Where a gripper's gear head meets its motor body, this part holds the lower worm bearing and lines up the two housings. Heights are from their joint face. Above it the head has a 20 mm bore; below it the body has a 25 mm counterbore, 3 mm deep, with a 22 mm hole through its floor. The 688 bearing, 16 mm outside and 5 mm wide, sits with its underside at 8.5 mm, and only its outer ring, 13.8 mm inside, may be touched. A 12 mm coupling turns below it, up to 7.5 mm. If the jaws are blocked while opening, the worm pushes down with up to 260 N; when they grip, it pushes up, away from this part. The bearing's setting presses this part down. The housings must close fully on each other. Build rate: 400 a year.

Worm alignment depends on three diameters being concentric: the head's pilot, the body's pilot and the bearing seat. I turn all three in one chucking, from 6061 like the housings.

The upper pilot is 19.97 mm and the flange 24.97 mm, each 0.03 mm under its bore. The flange is 2.8 mm thick in a 3 mm counterbore, so it stays 0.2 mm below the joint and the housings close on each other. It needs no screws, because the bearing's setting presses it onto the counterbore's floor and the head closes over the flange.

The bearing seat is 15.99 mm, a light press, and 5 mm deep. That leaves a wall of 2 mm inside the head's bore. Below it the bore narrows to 14 mm, which gives a 1 mm shoulder under the outer ring only and leaves 1 mm round the coupling.

The part in FreeCAD (millimetres):

```python
"""Bearing sleeve. Carries the worm's lower bearing and centres the head on the body."""

import FreeCAD as App
import Part
from FreeCAD import Vector

LEAD_IN = 0.3
DRIVE_Z = 90.5
BODY_H = 61.5
WORM_BORE_D = 20
WORM_SPAN = 31
WORM_BEARING = (8, 16, 5)
SHOULDER_BORE_D = 14
SPIGOT_PLAY = 0.03
SEAT_GRIP = 0.01  # N7 seat
WORM_SEAT_D = WORM_BEARING[1] - SEAT_GRIP
SLEEVE_FLANGE_D, SLEEVE_SEAT, SLEEVE_FLANGE_T = 25, 3, 2.8  # the flange lies under the joint face, and the bearing's setting holds it down
LOW_BEARING_Z = DRIVE_Z - WORM_SPAN / 2 - WORM_BEARING[2]


def revolved(points):
    """A body of revolution about z, from (radius, z) corners."""
    corners = [Vector(r, 0, z) for r, z in points]
    profile = Part.Face(Part.makePolygon(corners + corners[:1]))
    return profile.revolve(Vector(0, 0, 0), Vector(0, 0, 1), 360)


SLEEVE_TOP = LOW_BEARING_Z + WORM_BEARING[2] - BODY_H


def sleeve_profiles():
    """Outside and inside, from the top down; z = 0 is the joint of head and body."""
    head, deck, seat = (WORM_BORE_D - SPIGOT_PLAY) / 2, (SLEEVE_FLANGE_D - SPIGOT_PLAY) / 2, WORM_SEAT_D / 2
    shoulder, low = SLEEVE_TOP - WORM_BEARING[2], -SLEEVE_SEAT
    flange = low + SLEEVE_FLANGE_T
    return ([(head - LEAD_IN, SLEEVE_TOP), (head, SLEEVE_TOP - LEAD_IN), (head, flange), (deck, flange), (deck, low + LEAD_IN), (deck - LEAD_IN, low)],
            [(seat + LEAD_IN, SLEEVE_TOP), (seat, SLEEVE_TOP - LEAD_IN), (seat, shoulder), (SHOULDER_BORE_D / 2, shoulder), (SHOULDER_BORE_D / 2, low)])


outside, inside = sleeve_profiles()

result = revolved([*outside, *reversed(inside)])
Part.show(result)
```
